A carriage slides on a column and is raised by a hydraulic cylinder standing beside it. We need the piece on the cylinder's barrel that the carriage bolts to, two to a barrel.

Measured from the column's axis: the barrel's axis is at 173 mm, and the barrel is 75 mm across. The carriage's sleeve has a radius of 84 mm. An 8 mm pipe runs up the column on the barrel's side, its axis at 93 mm; it stands still, and your part slides past it. Two fork plates stand out from the sleeve with 76 mm between their inner faces. One M12 countersunk screw comes through each, at 120 mm, opposite the other. The two pieces on a barrel sit 176 mm apart in height.

Each carries up to 10 kN up or down. The barrel's bore is honed after your part is on. The forks are welded and painted, so expect them to vary a little. 400 a year; wet and dirty.

The load has to pass from a thin round barrel into two flat plates, so the part is a block with a hollow that fits the barrel. It reaches from 104 to 152 mm from the column: 20 mm clear of the sleeve and 7 mm clear of the pipe, and far enough round the barrel for long weld seams on both sides.

It is 50 mm high. Each screw takes 5 kN up or down. The barrel's axis lies 53 mm beyond the screws, so its 20 kN also tilts the pair of blocks: that puts 20 × 53 / 176 = 6 kN on each block toward or away from the column, 3 kN a screw. Together this makes 5.8 kN of shear, 69 MPa on an M12's 84 mm². The threads are 22 mm deep from each side and don't meet. They stay more than 11 mm clear of the barrel's hollow.

Between the forks it is 75.6 mm wide. The 0.4 mm lets it slip between painted plates, and the screws then draw these up. That width matters, so the block is plasma cut from S355 plate and both sides are milled before tapping. It is tumbled, and painted after welding.

CAD program (OpenSCAD, mm):

```openscad
// Barrel lug.

$fn = 96;

PITCH = 1.75;      // M12
TAP_DRILL = 10.2;  // M12
DRILL_POINT = 118;
LIFT_Y = 173;
BARREL_D = 75;
FORK_SCREW = [120, 88];
FORK_GAP = 76;
LUG_PLAY = 0.4;  // the barrel's lugs go in between the welded and painted forks, and the screws draw the forks' tabs up
LUG_W = FORK_GAP - LUG_PLAY;
LUG_H = 50;
LUG_Y = [104, 152];
eps = 0.01;

function point_of(d) = d / 2 / tan(DRILL_POINT / 2);

// A blind thread, drilled three pitches deeper.
module tapped(d, depth) {
    core = TAP_DRILL;
    end = depth + round(3 * PITCH);
    rotate_extrude()
        polygon([
            [0, 3], [d / 2, 3], [d / 2, -depth], [core / 2, -depth],
            [core / 2, -end], [0, -end - point_of(core)]
        ]);
}

module lug_face(width) {
    difference() {
        translate([-width / 2, LUG_Y[0]])
            square([width, LUG_Y[1] - LUG_Y[0]]);
        translate([0, LIFT_Y])
            circle(d = BARREL_D, $fn = 192);
    }
}

difference() {
    linear_extrude(LUG_H)
        lug_face(LUG_W);
    for (side = [-1, 1])
        translate([side * LUG_W / 2, FORK_SCREW[0], LUG_H / 2])
            rotate([0, side * 90, 0])
                tapped(12, 22);
}
```
